- Pulls a prosthetic finger closed and pushes it open.
- Datum: axis of the pivot on the finger's lever; the rod runs back from it along −x.
- Pivot: shoulder screw 2.5 mm across, with 2.5 mm between its head and the finger.
- Pinion: steel, module 0.5, 12 teeth, 20°, profile shift 0.3, teeth 2.5 mm wide. Its axis is 3.15 mm to the −y side of the pivot's line, 39.6 mm behind the pivot with the finger open and 24.7 mm closed.
- A guide shoe bears on the rod's back, 5.95 mm from the pinion's axis.
- Free space behind the pinion's axis: 18.3 mm.
- Pull: 67 N at the servo's limit, 183 N at stall. Greased, dry surroundings.
- Make 40 a year.

The teeth mesh with a hardened steel pinion under up to 183 N, so the rod is C45, laser-cut from 2 mm plate, toothed and hardened. At 2 mm it turns freely in the 2.5 mm under the screw's head.

The stroke is 39.6 − 24.7 = 14.9 mm, or 9.5 tooth pitches. Twelve gaps cover that with some to spare at each end. The tail runs 2.4 mm past the pinion's axis when the finger is open; closed, it reaches 17.3 mm of the 18.3 available.

The pitch line runs through the eye, so the pull along the rod adds almost no turning moment about the pivot; the shoe takes the teeth's sideways push. Behind a tooth gap 2.1 × 2 mm of steel remains. At stall, pull and offset together give about 44 + 212 = 256 MPa there, which hardened C45 bears. The flat back, 2.7 mm above the pitch line, leaves 0.1 mm to the shoe. The eye is reamed to 2.6 mm.

CAD program (FreeCAD, mm):

```python
"""Short push rod."""

import math
import FreeCAD as App
import Part
from FreeCAD import Vector


def polar(radius, angle):
    return radius * math.cos(math.radians(angle)), radius * math.sin(math.radians(angle))


SHOULDER_RUN = 2.6
LEVER_R, LEVER_OPEN = 10.5, 47  # push rod on the base segment
EYE_R = 2.7
LINK_FILLET = 2
MICRO_W = 12.2
MODULE = 0.5
PINION_TEETH = 12
PINION_SHIFT = 0.3
PRESSURE_ANGLE = 20
PINION_R, TOOTH_PITCH = MODULE * PINION_TEETH / 2, math.pi * MODULE
RACK_LINE = PINION_R + PINION_SHIFT * MODULE  # from the pinion's axis to the rack's pitch line, which runs through its eye
PUSH_T, RACK_GAPS, RACK_OVERRUN = 2, 12, 2.4
LUG_R = 4
FLOOR_T = 3.6
FLOOR_Z = FLOOR_T - LUG_R
SERVO_Z = FLOOR_Z + MICRO_W / 2
FRONT_ROW = 32.5  # servos of index and little finger


def rack_lie(row, bend):
    """How far the push rod's eye is ahead of the pinion, and the rod's slope."""
    x, y = polar(LEVER_R, LEVER_OPEN + bend)
    span = math.hypot(x + row, y - SERVO_Z)
    return math.sqrt(span**2 - RACK_LINE**2), math.degrees(math.atan2(y - SERVO_Z, x + row) - math.asin(RACK_LINE / span))


def push_rod_length(row):
    return rack_lie(row, 0)[0] + RACK_OVERRUN


def rack_gaps(row):
    """X of the middle of each gap, from the rod's tail toward its eye."""
    return [(k + 0.75) * TOOTH_PITCH - push_rod_length(row) for k in range(RACK_GAPS)]


def both_sides(points):
    """A half outline, and its mirror image across x = 0."""
    return [*points, *[(-x, y) for x, y in reversed(points)]]


row = FRONT_ROW

flank = lambda y: (TOOTH_PITCH / 4 - y * math.tan(math.radians(PRESSURE_ANGLE)), y)
gap = both_sides([flank(-MODULE), flank(1.25 * MODULE)])

# The fillet touches the rod's lower edge and the eye from outside
fillet_y = -MODULE - LINK_FILLET
fillet_x = -math.sqrt((EYE_R + LINK_FILLET)**2 - fillet_y**2)
center = Vector(fillet_x, fillet_y, 0)
eye_end = center * (EYE_R / (EYE_R + LINK_FILLET))
rod_end = Vector(fillet_x, -MODULE, 0)
to_eye = math.degrees(math.atan2(-fillet_y, -fillet_x))
fillet_mid = center + Vector(*polar(LINK_FILLET, (90 + to_eye) / 2), 0)

eye_top = Vector(0, EYE_R, 0)
points = [
    eye_top,
    Vector(-push_rod_length(row), EYE_R, 0),
    Vector(-push_rod_length(row), -MODULE, 0),
]
for x in rack_gaps(row):
    points += [Vector(x + dx, y, 0) for dx, y in reversed(gap)]
points.append(rod_end)

edges = Part.makePolygon(points).Edges
edges.append(Part.Arc(rod_end, fillet_mid, eye_end).toShape())
edges.append(Part.Arc(eye_end, Vector(EYE_R, 0, 0), eye_top).toShape())
outline = Part.Face(Part.Wire(edges))

rod = outline.extrude(Vector(0, 0, PUSH_T))
rod = rod.cut(Part.makeCylinder(SHOULDER_RUN / 2, PUSH_T + 2, Vector(0, 0, -1)))

result = rod
Part.show(result)
```
